At each corner of a robot gripper something must guide a plastic tray sideways as the jaws close along it, and also serve as the gripper's foot when it is parked. Datum: the table, and the middle of the plate that carries the pad.

- The plate is 16 mm thick and ends 23 mm above the table. Its edge has two M5 threads, 30 and 41 mm above the table.
- The tray's long edge runs 23 mm inboard of the plate's middle. Its rim lies 21 to 24 mm above the table and may stand 3 mm higher.
- Sideways play at the tray: 1 to 3 mm. The tray may arrive 5 mm off.
- With the jaw open, the tray's end is 34 mm from the plate's edge on the left jaw and 61 mm on the right.
- The gripper's next lowest parts are 8 mm above the table.
- Loads: 160 N sideways; 52 kg on four pads when parked.
- 48 a year.

The pad rubs along a plastic rim at every grip, so I want a smooth material that does not mark it. Acetal mills cleanly from plate and is strong enough: parked, each pad carries 52 × 9.81 / 4 = 128 N on about 820 mm².

Its inner face stands 21 mm from the plate's middle, which leaves the tray 2 mm of play. Both ends of that face slope back 5 mm over 10 mm, so a tray up to 7 mm off is still gathered. Sloping both ends makes the pad fit either hand.

Along the tray it is 30 mm long, 4 mm short of where the tray's end lies when the left jaw is open; the right jaw leaves 31 mm. It spans 5 to 48 mm above the table. That clears the table in use and still touches down before anything else. Two M5 screws go through its length into the plate's edge, so it cannot turn.

The model, in CadQuery:

```python
"""Corner pad. Centres the tray across the frame. It clears the table that the tray stands on, and is a foot when the gripper is put down."""

import cadquery as cq

CLEARANCE = {4: 4.5, 5: 5.5, 6: 6.6, 8: 9, 10: 11, 12: 12.5, 16: 17.5}
FRAME_WIDTH = 760
OUTER_Y = FRAME_WIDTH / 2
BLOCK_H = 24
SHIM_T = 1  # between the guide block and the plate that carries the pad
PLATE_Y = OUTER_Y + BLOCK_H + SHIM_T
PLATE_T = 16
BAR_T = 15
GROOVE_DEPTH = 2
BAR_Y = PLATE_Y + GROOVE_DEPTH - BAR_T
PAD_U, PAD_BOTTOM, PAD_H, PAD_LEAD, PAD_SCREWS_Z = 30, 5, 43, (10, 5), (30, 41)

PAD_IN = BAR_Y - PLATE_Y - PLATE_T / 2
PAD_OUTLINE = [
    (PAD_U / 2, PLATE_T / 2),
    (-PAD_U / 2, PLATE_T / 2),
    (-PAD_U / 2, PAD_IN + PAD_LEAD[1]),
    (PAD_LEAD[0] - PAD_U / 2, PAD_IN),
    (PAD_U / 2 - PAD_LEAD[0], PAD_IN),
    (PAD_U / 2, PAD_IN + PAD_LEAD[1]),
]

pad = cq.Workplane("XY", origin=(0, 0, PAD_BOTTOM)).polyline(PAD_OUTLINE).close().extrude(PAD_H)

pad_holes = (
    cq.Workplane("YZ", origin=(-PAD_U / 2, 0, 0))
    .pushPoints([(0, z) for z in PAD_SCREWS_Z])
    .circle(CLEARANCE[5] / 2)
    .extrude(PAD_U)
)

result = pad.cut(pad_holes)
```
